Carry the moving end of a small energy chain on a ram that slides up and down in front of a plate, with the chain behind that plate. Datum: the ram's left side and its back face.

The chain's end bracket is centred 15 mm left of the ram's side, and its mounting face is 96 mm behind the ram's back. It takes two M4 screws, 10 mm apart. The plate stands 53 to 78 mm behind the ram and has a slot from 0 to 30 mm left of its side. An air cylinder fixed to the plate stands beside the ram, 29 mm left of its side.

The spindle cable leaves the chain upward, 10 mm above those screws. It bends forward at a 36 mm radius into a clip with an M5 stud, which holds it 25 mm above its seat. Allow 20 N for chain and cable. Dusty air. One per machine, 12 a year.

The lug has to reach through a 30 mm slot, so it is a narrow strip: 4 mm mild steel, 22 mm wide, with 4 mm free on each side in the slot and 3 mm to the cylinder. It is laser-cut and bent once.

The long leg runs 130 mm forward to the ram. A tab over its last 28 mm steps 4 mm sideways to touch the ram's side, where it is welded. The short leg hangs 29 mm down in front of the chain bracket, with two 4.5 mm holes.

Those holes lie 21 mm below the lug's top. The cable's bend needs 36 mm above the chain's end and the clip gives 25, so the seat must be 11 mm above that end, which is itself 10 mm above the screws. An M5 thread 40 mm from the short leg's face takes the clip.

The load hangs in the middle of the 20 mm thick chain, 10 mm behind the short leg's face. Bending at the tab is 20 × 112 / 58.7 mm³ = 38 MPa.

The part in CadQuery (millimetres):

```python
"""Chain lug, drawn upside down: z runs down from its top, y forward from the chain bracket's face, x from the chain's middle toward the ram."""

import cadquery as cq

CLEARANCE = {3: 3.4, 4: 4.5, 5: 5.5, 6: 6.6, 8: 9, 10: 11, 12: 13, 20: 22}
RAM_W = 210
ARM_T = 4
Z_CHAIN_LINK = 20
Z_CHAIN_SCREWS = 10
Z_CHAIN_X = -120
Z_CABLE_R = 36
CHAIN_LUG_W, CHAIN_LUG_L, CHAIN_LUG_TAB = 22, 130, 28
CLIP_H = 25
LUG_CLIP_TAP = 5
CHAIN_LUG_DROP = Z_CABLE_R - CLIP_H + Z_CHAIN_LINK / 2


def fold(height, length, thickness, width):
    """Sheet bent to an L, at an inner radius of one thickness."""
    bend = 2 * thickness
    return (
        cq.Workplane("YZ")
        .moveTo(0, height)
        .lineTo(0, bend)
        .tangentArcPoint((bend, 0), relative=False)
        .lineTo(length, 0)
        .lineTo(length, thickness)
        .lineTo(bend, thickness)
        .tangentArcPoint((thickness, bend), relative=False)
        .lineTo(thickness, height)
        .close()
        .extrude(width / 2, both=True)
    )


tab = cq.Workplane("XY", origin=(0, CHAIN_LUG_L - CHAIN_LUG_TAB, 0)).box(
    -RAM_W / 2 - Z_CHAIN_X, CHAIN_LUG_TAB, ARM_T, centered=False
)
clip_hole = cq.Workplane("XY", origin=(0, 40, 0)).circle(LUG_CLIP_TAP / 2).extrude(ARM_T)
chain_holes = (
    cq.Workplane("XZ", origin=(0, 0, CHAIN_LUG_DROP))
    .rarray(Z_CHAIN_SCREWS, 1, 2, 1)
    .circle(CLEARANCE[4] / 2)
    .extrude(-ARM_T)
)

lug = (
    fold(CHAIN_LUG_DROP + 8, CHAIN_LUG_L, ARM_T, CHAIN_LUG_W)
    .union(tab)
    .cut(clip_hole)
    .cut(chain_holes)
)

result = lug
```
